- Closes the top of a cold head's housing and holds the upper guide bush of a rod that moves 25 mm up and down.
- Datum: the housing's top face and the rod's axis.
- Housing: a recess 72 mm across and 10 mm deep. In its floor an O-ring lies in a 2.7 mm groove round an oval of 66 × 24 mm. Inside that is a well, 60 × 18 mm. The housing can be tapped anywhere outside the groove.
- Bush: 14 mm outside, 20 mm long, pressed in from below; side force 26 N. A slot 2 mm wide along its bore lets the helium above the rod in and out. The bush must line up with a lower bush in the housing.
- Rod: 9.94 mm. Its end travels from 6 mm below the datum to 19 mm above. The yoke on it rises to 28 mm below.
- Dry helium, relief at 27 bar; no burst below 63 bar.
- 95 mm is free above the housing.
- 400 a year.

This part is a lid and a bearing housing in one, so alignment matters most. I turn it from 6061 bar, with the seat and the bush's bore in one chucking. A 71.94 mm disc in the 72 mm recess then centres the bush. The disc is 10 mm thick and ends flush.

A nose 17.7 mm across reaches down into the 18 mm well, to 26 mm below the datum. That leaves 2 mm to the yoke at the top of its stroke. The bush sits against a step, with a groove below it for a wire snap ring. Even at the lowest point 17.5 mm of rod is still in the bush.

Above, a 22.5 mm boss with an 11 mm blind bore gives the rod's end 1 mm of clearance.

Four sunk M5 screws stand outside the O-ring. At 27 bar the lid sees 2.7 MPa × 1,680 mm² = 4.5 kN, or about 80 MPa in each screw.

CAD program (build123d, mm):

```python
"""Upper cup."""

from build123d import *

CLEAR = {3: 3.4, 4: 4.5, 5: 5.5, 6: 6.6, 8: 9}
SUNK = {4: (8, 4.5), 5: (9.5, 5.5), 8: (14, 10)}  # counterbore, its depth
EDGE = 0.5
CUP_SCREWS = (38, 31)  # spacing across the housing's well, and along it
CUP_D, CUP_T, CUP_BOSS, CUP_H, CUP_BLEND = 72, 10, 22.5, 23, 1.5
CUP_ROOM, CUP_WALL, CUP_NOSE, CUP_NOSE_L = 11, 3, 17.7, 16
BUSH_D = 14
BUSH_L = 20
SNAP_WIRE, SNAP_GROOVE, SNAP_Z = 1, 1.2, 2 - CUP_T - CUP_NOSE_L  # DIN 7993 B14 under the upper bush
CUP_BUSH_Z = SNAP_Z + SNAP_WIRE / 2


def corners(dx, dy):
    return [(dx / 2, dy / 2), (-dx / 2, dy / 2), (-dx / 2, -dy / 2), (dx / 2, -dy / 2)]


def disc(d, z0, z1, mode=Mode.ADD):
    with Locations((0, 0, (z0 + z1) / 2)):
        Cylinder(d / 2, abs(z1 - z0), mode=mode)


def bore(d, z0, z1, at=((0, 0),)):
    with Locations(*at):
        disc(d, z0, z1, Mode.SUBTRACT)


def sunk(m, z, through, at):
    bore(CLEAR[m], z, z - through, at)
    bore(SUNK[m][0], z, z - SUNK[m][1], at)


def rims(builder, d, *heights):
    return [e for e in builder.edges().filter_by(GeomType.CIRCLE)
            if abs(e.radius - d / 2) < 1e-4 and any((e.arc_center - Vector(0, 0, z)).length < 1e-4 for z in heights)]


nose = -CUP_T - CUP_NOSE_L
with BuildPart() as cup:
    disc(CUP_D - 0.06, -CUP_T, 0)
    disc(CUP_BOSS, 0, CUP_H)
    disc(CUP_NOSE, nose, -CUP_T)
    fillet(rims(cup, CUP_BOSS, 0), CUP_BLEND)
    chamfer(rims(cup, CUP_BOSS, CUP_H) + rims(cup, CUP_D - 0.06, -CUP_T, 0), EDGE)
    bore(BUSH_D, nose, CUP_BUSH_Z + BUSH_L)
    bore(BUSH_D + SNAP_WIRE, SNAP_Z - SNAP_GROOVE / 2, SNAP_Z + SNAP_GROOVE / 2)
    bore(CUP_ROOM, nose, CUP_H - CUP_WALL)
    sunk(5, 0, CUP_T, corners(*CUP_SCREWS))

result = cup.part
```
